The plastic gear cover of a servo has to hold the upper ends of two fixed steel pins, 1.99 mm thick, and cannot take their load directly: up to 435 N sideways on one pin at stall, in a housing that may pass 80 °C. A part between pin and plastic must spread that load. Its lower face also stops a turning gear, and the pin reaches 2.6 mm above that face. The face stands 0.2 mm below the plastic round it, which keeps the gear off the plastic. From the face to the outside of the cover there are 3.7 mm. One pin stands 10.75 mm from the axis of a 13 mm ball bearing in the same cover. Pins are pushed in from below, blind. Each servo uses two, so 100,000 a year.

Straight in the plastic, which takes in only 2.4 mm of it, the pin would press with 435 ÷ (1.99 × 2.4) = 91 MPa, too much for warm nylon. A ring 5 mm across and 2.8 mm long, of which 2.6 mm sits in the plastic, brings that down to 435 ÷ (5 × 2.6) = 33 MPa.

Going wider would cost plastic elsewhere: at 5 mm, 1.75 mm remains between this bush and the ball bearing. The length covers the whole pin end and leaves 0.9 mm to the outside of the cover.

Brass turns quickly from bar and makes a good face for a steel gear to rub on. The outside is turned to 5.04 mm, for a press in a 5 mm seat, with 0.2 mm chamfers so that either end enters without shaving the plastic. Left smooth, it could work loose: at 80 °C the nylon seat grows up to 0.015 mm more than the brass, and creep eats into the rest of the 0.04 mm press. So a fine straight knurl is rolled into it: 52 grooves, 0.13 mm deep, which raise the crests to 5.15 mm. That is 0.15 mm over the seat, ten times what the heat takes. A third of the plastic that the crests push aside has room in the grooves; the rest widens the seat by about 0.04 mm, no more than the smooth press would.

The bore is 2.00 mm, close on the pin. Its lower mouth has a 0.15 mm chamfer, which guides the pin in when nobody can see it.

The part in CadQuery (millimetres):

```python
"""Pin bush, drawn upside down: the face at z = 2.8 is the lower one in the servo, where the pin enters."""

import cadquery as cq

BORE_D = 2
PIN_CHAMFER = 0.15
COVER_BUSH = (5, 2.8)  # outer, height
BUSH_PRESS = 0.04
KNURL_GROOVES, KNURL_DEPTH, KNURL_RISE = 52, 0.13, 0.055  # straight, rolled; the crests rise this far above the turned outside
BUSH_CHAMFER = 0.2

outer, height = COVER_BUSH
crest_r = (outer + BUSH_PRESS) / 2 + KNURL_RISE

bush = (
    cq.Workplane("XY")
    .circle(crest_r)
    .extrude(height)
    .edges("%CIRCLE")
    .chamfer(BUSH_CHAMFER)
    .faces(">Z")
    .workplane()
    .hole(BORE_D)
    .faces(">Z")
    .edges(cq.selectors.RadiusNthSelector(0))
    .chamfer(PIN_CHAMFER)
)

# the knurl's grooves, each a right-angled V
grooves = (
    cq.Workplane("XY")
    .polarArray(crest_r, 0, 360, KNURL_GROOVES)
    .polygon(4, 2 * KNURL_DEPTH)
    .extrude(height)
)

result = bush.cut(grooves)
```
